- Moving member of a gas-driven leg: takes the gas's push and carries a foot. Datum: its inner face, z = 0, which lands on a flat floor.
- Slides 63 mm in a 25.4 mm bore, and through a 16.5 mm bush that spans z = 87.5 to 97.5 with the leg in.
- Takes a bought split guide band, 4.76 x 1.59 mm, and a PTFE ring 1.59 mm square.
- A buffer sleeve 14.9 mm long stands on its head and must meet the bush at full stroke. A return spring, 24.5 mm outside, bears on the head too.
- Outer end at z = 107.5: takes a 1/2-28 UNEF stud 8 mm long. A wire coil of 15.4 mm bore, 4 mm long, sits just inside that end.
- Landing: 607 N sideways at the foot's tip, z = 127 with the leg in.
- Gas reaches it from below. 24 a year.

At full stroke the foot's tip is 97.5 mm beyond the bush's middle, so the shaft sees 59 N m. Turned from 7075-T6 at 16.45 mm, with an 11.9 mm bore to save moving mass, it is stressed to 187 MPa.

Bush and buffer leave 9.6 mm for the head. The guide band goes next to the inner face, as far from the bush as it can, which gives a 26 mm span; the seal's groove lies behind it. The lands are 24.9 mm, 0.25 clear of the bore, so the band carries the side load.

A pocket 0.5 mm deep lets gas under the face at once. Two pin holes there hold the piston while the stud is tightened. A 15.6 mm neck, 4.5 long, takes the coil and leaves the stud's part to seat on the shaft. The shaft is turned to 16.41 mm and the floor of the band's groove to 22.12 mm, then both are hard anodised and polished to size, 16.45 and 22.16 mm. Turned to 22.16 mm, the floor would grow by 0.05 in the coat and leave the band only 0.01 of its 0.06 mm play in the bore.

CAD program (CadQuery, mm):

```python
"""Piston."""

import cadquery as cq

LEAD_IN, EDGE_BREAK = 0.5, 0.3
PIN_HOLE_D, PIN_HOLE_DEPTH = 2.5, 2.5  # in pairs, for a two-pin driver
PISTON_Z = 53  # the inner face, measured along the leg from the machine's centre, as is SPACER_Z, the outer end; the part itself is drawn from z = 0
SPACER_Z = 160.5
BORE = 25.4
WEAR_T = 1.59
WEAR_PLAY = 0.06
WEAR_GROOVE_D, WEAR_GROOVE_W = BORE - WEAR_PLAY - 2 * WEAR_T, 4.9
RING_GROOVE_D, RING_GROOVE_W, HEAD_LAND = 21.7, 1.7, 1
RING_GROOVE_Z = WEAR_GROOVE_W + 2 * HEAD_LAND
HEAD_PLAY, GUIDE_PLAY = 0.5, 0.05
GUIDE_D = 16.5
HEAD_D, HEAD_T = BORE - HEAD_PLAY, RING_GROOVE_Z + RING_GROOVE_W + HEAD_LAND
SHAFT_D = GUIDE_D - GUIDE_PLAY
PISTON_L = SPACER_Z - PISTON_Z
POCKET_D, POCKET_DEPTH = 21, 0.5  # in its face, for the gas to get under it
PISTON_PINS = 16  # between the driver's holes in its face
HOLLOW_D, HOLLOW_FLOOR = 11.9, 2.5
TIP_THREAD_D = 12.7
TIP_TAP = 10
NECK_D, NECK_L = 15.6, 4.5  # longer than the coil, so that the stud's part seats on the shaft


def half_section(*corners):
    """The outline of a turned piece, as (radius, height) corners."""
    return cq.Workplane("XZ").polyline(corners).close()


land, neck = HEAD_LAND + WEAR_GROOVE_W, PISTON_L - NECK_L
piston = (
    half_section(
        (0, POCKET_DEPTH), (POCKET_D / 2, POCKET_DEPTH), (POCKET_D / 2, 0),
        (HEAD_D / 2 - EDGE_BREAK, 0), (HEAD_D / 2, EDGE_BREAK), (HEAD_D / 2, HEAD_LAND), (WEAR_GROOVE_D / 2, HEAD_LAND),
        (WEAR_GROOVE_D / 2, land), (HEAD_D / 2, land), (HEAD_D / 2, RING_GROOVE_Z), (RING_GROOVE_D / 2, RING_GROOVE_Z),
        (RING_GROOVE_D / 2, HEAD_T - HEAD_LAND), (HEAD_D / 2, HEAD_T - HEAD_LAND), (HEAD_D / 2, HEAD_T - EDGE_BREAK), (HEAD_D / 2 - EDGE_BREAK, HEAD_T),
        (SHAFT_D / 2, HEAD_T), (SHAFT_D / 2, neck - LEAD_IN), (NECK_D / 2, neck),
        (NECK_D / 2, PISTON_L - EDGE_BREAK), (NECK_D / 2 - EDGE_BREAK, PISTON_L), (0, PISTON_L))
    .revolve(360, (0, 0), (0, 1))
    .faces(">Z").workplane()
    .hole(HOLLOW_D, PISTON_L - HOLLOW_FLOOR)
    .faces(">Z").workplane()
    .cskHole(TIP_THREAD_D, TIP_THREAD_D + 2 * EDGE_BREAK, 90, TIP_TAP)
    .copyWorkplane(cq.Workplane("XY", origin=(0, 0, POCKET_DEPTH)))
    .pushPoints([(-PISTON_PINS / 2, 0), (PISTON_PINS / 2, 0)])
    .circle(PIN_HOLE_D / 2)
    .cutBlind(PIN_HOLE_DEPTH)
)

result = piston
```
